At each end of an enclosed 3D printer, one cross member at the base and one at the top hold the 60 x 60 mm corner posts 1174 mm apart, and prints up to 900 mm wide leave between those posts. Steel corner plates lie flush over the outside of each joint, with M5 screws 60 and 90 mm from the post's face, in rows 15 and 45 mm from the frame's lower or upper edge; cladding is screwed on 380 mm either side of the middle, and a door strike at the middle, with two M5 screws 30 mm apart and 45 mm in from the outer face. The doors' magnets pull on a strike with up to 60 N, the head's drive shakes the frame crosswise with up to 1.2 x 2π / 0.08 = 94 N, and 160 members are needed a year.

Everything that meets this beam is screwed to its faces, and nothing to its ends. That makes a plain length of slotted 60 x 60 profile enough: 6063-T6, sawn square to 1174 mm and anodised black, with no drilling or tapping.

Each face has two slots, 15 and 45 mm from its edges. They match the rows of the corner plates, and the strike and cladding find their places in the same slots. The section is as wide as the posts, so the plates lie flat across both.

The square ends butt against the posts and set their distance. A 900 mm print then has (1174 - 900) / 2 = 137 mm to spare on each side. The corner plates carry the crosswise shaking from beam to post, which is why the cores can stay untapped. With no top or bottom and no handed features, one piece fits all four places.

CAD program (CadQuery, mm):

```python
"""End beam."""

import cadquery as cq


class B8:
    grid = 30
    mouth = 8.2
    lip = 2.2
    wide = 16.5
    knee = 5.2
    floor = 9
    core = 6.8
    web = 2.2


FRAME_Y = 647
POST = 2 * B8.grid
INNER_Y = FRAME_Y - POST


def slot_corners(series):
    """A T-slot as (across, depth under the face)."""
    s = series
    half = [(s.mouth / 2, -1), (s.mouth / 2, s.lip), (s.wide / 2, s.lip), (s.wide / 2, s.knee), (s.wide / 2 - s.floor + s.knee, s.floor)]
    return half + [(-a, d) for a, d in half[::-1]]


def hollow_corners(series):
    """The hollow between two rows of cells, from face to face."""
    s, h = series, POST / 2
    neck, room, knee = s.grid / 2 - s.wide / 2 - s.web, s.floor, s.knee + 0.45 * s.web
    arm = [(room, h - knee - room + neck), (neck, h - knee), (neck, h - s.web), (-neck, h - s.web), (-neck, h - knee), (-room, h - knee - room + neck)]
    return arm + [(-a, -b) for a, b in arm]


series = B8
length = 2 * INNER_Y

bar = cq.Workplane("XY").rect(POST, POST).extrude(length).edges("|Z").fillet(series.lip)

# T-slots, two on each side
slot = (
    cq.Workplane("XY")
    .polyline([(a, POST / 2 - d) for a, d in slot_corners(series)])
    .close()
    .extrude(length)
)
for angle in (0, 90, 180, 270):
    for x in (-series.grid / 2, series.grid / 2):
        bar = bar.cut(slot.translate((x, 0, 0)).rotate((0, 0, 0), (0, 0, 1), angle))

# Crossing hollows between the cells
hollow = cq.Workplane("XY").polyline(hollow_corners(series)).close().extrude(length)
bar = bar.cut(hollow).cut(hollow.rotate((0, 0, 0), (0, 0, 1), 90))

# A core hole in each cell
cores = (
    cq.Workplane("XY")
    .rarray(series.grid, series.grid, 2, 2)
    .circle(series.core / 2)
    .extrude(length)
)
result = bar.cut(cores)
```
